Needed: the shaft that joins a gearbox to a driven wheel on a warehouse robot, 600 a year. Positions run along the axle from the wheel's middle, outboard positive.

- Gearbox shaft: 14 mm in diameter, from -27 to 8, with a 5 × 5 × 25 key from -19.5 to 5.5. A 17 mm collar on it ends at -22. It plugs in from the inboard side.
- Two ball bearings, 25 × 42 × 9, begin at -21.5 and -1.5. Their inner rings are 30.5 mm across and turn with the shaft.
- A loose spacer fills 7.5 to 15.
- Wheel hub: 25 mm bore from 15 to 36, with a keyway for a square-ended key 8 × 7 × 20. It is drawn inward against the spacer from outside, by a tool on the axis, and must come off in service.
- Hub cap: 38 mm across, on the hub's outer face. The head of an M8 × 20 bolt sits in it at 40.
- Torque: 23 N m rated, 44 peak, both ways. Wheel load: up to 1.5 kN.

The gearbox's key sets the material. At 44 N m it presses with 6.3 kN on a flank of about 2 by 20 mm, some 157 MPa. That reverses with every stop and would wear an aluminium keyway loose, so the shaft is C45. It is turned, and the two bearing seats are ground to 25.012 for a light press.

A 30 mm collar between the seats spaces the bearings. Beyond them the shaft drops to 24.96, so that the hub slides on. The shaft ends at 35.5, half a millimetre short of the hub's face: an M8 bolt in its end therefore clamps cap and hub on the spacer, not on the shaft.

The 14 mm bore stops at 9, which leaves 1 mm beyond the gearbox's shaft. Its keyway is open at the inboard end. The hub's keyway begins only at 11.8, past the bore, so the two never thin the same section. It runs out at the shaft's end. The M8 core hole goes through to the bore and lets air out as the shafts are pushed together.

Two reliefs make room for the tools. Against solid metal a slotting tool couldn't run out, so the gearbox's keyway ends in a turned groove, from 6 to 9 and 19.5 mm in diameter, which just clears the keyway's corners at 19.3. That leaves a wall of 2.7 mm, which 44 N m shears by 23 MPa. And a grinding wheel can't finish a sharp corner, so that a ring could ride up on what it leaves: each bearing seat has an undercut at the collar, 2 mm wide and 0.3 deep. The rings still sit on at least 6.5 of their 9 mm.

The model, in CadQuery:

```python
"""Wheel shaft."""

import cadquery as cq

SHAFT_D = 25
KEY_W = 8
KEY_H = 7
KEY_L = 20
KEY_Z = 25.8
BEARING_W = 9
BEARINGS_Z = (-21.5, -1.5)
COLLAR_D = 30
SHAFT_END = 35.5
STUB_D = 14
STUB_KEYWAY_L = 28
STUB_BORE_L = 30.5
STUB_GROOVE = (19.5, 3)  # diameter and width, at the bore's end: the keyway's slotting tool runs out here
SEAT_UNDERCUT = (2, 0.3)  # width and depth, at the collar: the grinding wheel runs out here
LEAD_IN = 0.5
FIT = 0.04
TIGHT = 0.012
SHAFT_THREAD = (8, 6.8, 18)  # M8: diameter, tapping drill and depth

(low, high), seat, hub, hollow = BEARINGS_Z, (SHAFT_D + TIGHT) / 2, (SHAFT_D - FIT) / 2, BEARINGS_Z[0] + STUB_BORE_L
thread_d, thread_drill, thread_l = SHAFT_THREAD
pilot, vent = (STUB_D - 0.2) / 2, thread_drill / 2
(groove_d, groove_w), (run, drop) = STUB_GROOVE, SEAT_UNDERCUT

# The half section (r, z), with a lead-in chamfer on the square outside corners
outside = [
    (hub - LEAD_IN, SHAFT_END),
    (hub, SHAFT_END - LEAD_IN),
    (hub, high + BEARING_W + 1),
    (seat, high + BEARING_W),
    (seat, high + run),
    (seat - drop, high + run),
    (seat - drop, high),
    (COLLAR_D / 2 - LEAD_IN, high),
    (COLLAR_D / 2, high - LEAD_IN),
    (COLLAR_D / 2, low + BEARING_W + LEAD_IN),
    (COLLAR_D / 2 - LEAD_IN, low + BEARING_W),
    (seat - drop, low + BEARING_W),
    (seat - drop, low + BEARING_W - run),
    (seat, low + BEARING_W - run),
    (seat, low + LEAD_IN),
    (seat - LEAD_IN, low),
]
inside = [
    (STUB_D / 2 + LEAD_IN, low),
    (STUB_D / 2, low + LEAD_IN),
    (STUB_D / 2, hollow - groove_w - LEAD_IN),
    (STUB_D / 2 + LEAD_IN, hollow - groove_w),
    (groove_d / 2, hollow - groove_w),
    (groove_d / 2, hollow),
    (pilot, hollow),
    (pilot, hollow + 0.5),
    (vent, hollow + 0.5 + 0.6 * (pilot - vent)),
    (vent, SHAFT_END - thread_l),
    (thread_d / 2, SHAFT_END - thread_l),
    (thread_d / 2, SHAFT_END),
]
shaft = cq.Workplane("XZ").polyline(outside + inside).close().revolve(360, (0, 0), (0, 1))

# The floor of the keyway on the +x side of the shaft; its x runs along the shaft
key_seat = cq.Plane(origin=(SHAFT_D / 2 - 4, 0, KEY_Z), xDir=(0, 0, 1), normal=(1, 0, 0))
key = cq.Workplane(key_seat).slot2D(KEY_L + KEY_W, KEY_W).extrude(KEY_H)

stub_keyway = (
    cq.Workplane("XY", origin=(STUB_D / 2 + 2.3 - 5, 0, low))
    .box(5, 5, STUB_KEYWAY_L, centered=(False, True, False))
)

result = shaft.cut(key).cut(stub_keyway)
```
